- Grips the carbide mixing tube of a waterjet cutting head, so that a hand-turned nut can hold and free it.
- The tube is 7.14 mm across, brittle, and pushed down by at most 50 N.
- Datum: the flat end of the body's neck, a ring from 7.75 to 12.8 mm across, on which the collet bears.
- Around it is the nut's cone, 15 degrees a side: 13.5 mm wide at the datum, ending in a ledge 7.46 mm below. Tightening lifts cone and ledge by up to 0.8 mm.
- Hand torque of 2 Nm lifts the nut with 630 N. One turn back, 1.41 mm, must free the tube.
- Water and some grit; 3,000 a year and spares.

A soft collet spreads its grip and cannot chip the tube. Acetal does this, springs back and takes up little water. It is turned from rod, with the bearing face square to the bore.

The outside matches the cone: 13.5 mm at the top and 15 degrees a side. The length of 6.35 mm leaves 0.3 mm above the ledge when the nut has used all its travel. The bore is 7.1 mm, so it touches the tube before the nut pulls.

One 0.8 mm saw slit lets the ring close and open. With friction of 0.2, 630 N gives (630 / tan 26° − 126) × 0.2 = 230 N of grip, over four times the jet's push. The pressure on the tube is about 8 MPa, low for acetal.

CAD program (CadQuery, mm):

```python
"""Collet. Origin: middle of the wide end, which bears on the body's neck."""

from math import radians, tan
import cadquery as cq

COLLET_D, COLLET_BORE, COLLET_L, COLLET_ANGLE, SLIT_W = 13.5, 7.1, 6.35, 15, 0.8
COLLET_SLOPE = tan(radians(COLLET_ANGLE))

slit = cq.Workplane("XY", origin=(0, 0, -COLLET_L)).box(
    COLLET_D, SLIT_W, COLLET_L, centered=(False, True, False)
)

collet = (
    cq.Workplane("XZ")
    .polyline([
        (0, 0),
        (COLLET_D / 2, 0),
        (COLLET_D / 2 - COLLET_L * COLLET_SLOPE, -COLLET_L),
        (0, -COLLET_L),
    ])
    .close()
    .revolve(360, (0, 0), (0, 1))
    .faces(">Z")
    .workplane(origin=(0, 0, 0))
    .hole(COLLET_BORE)
    .cut(slit)
)

result = collet
```
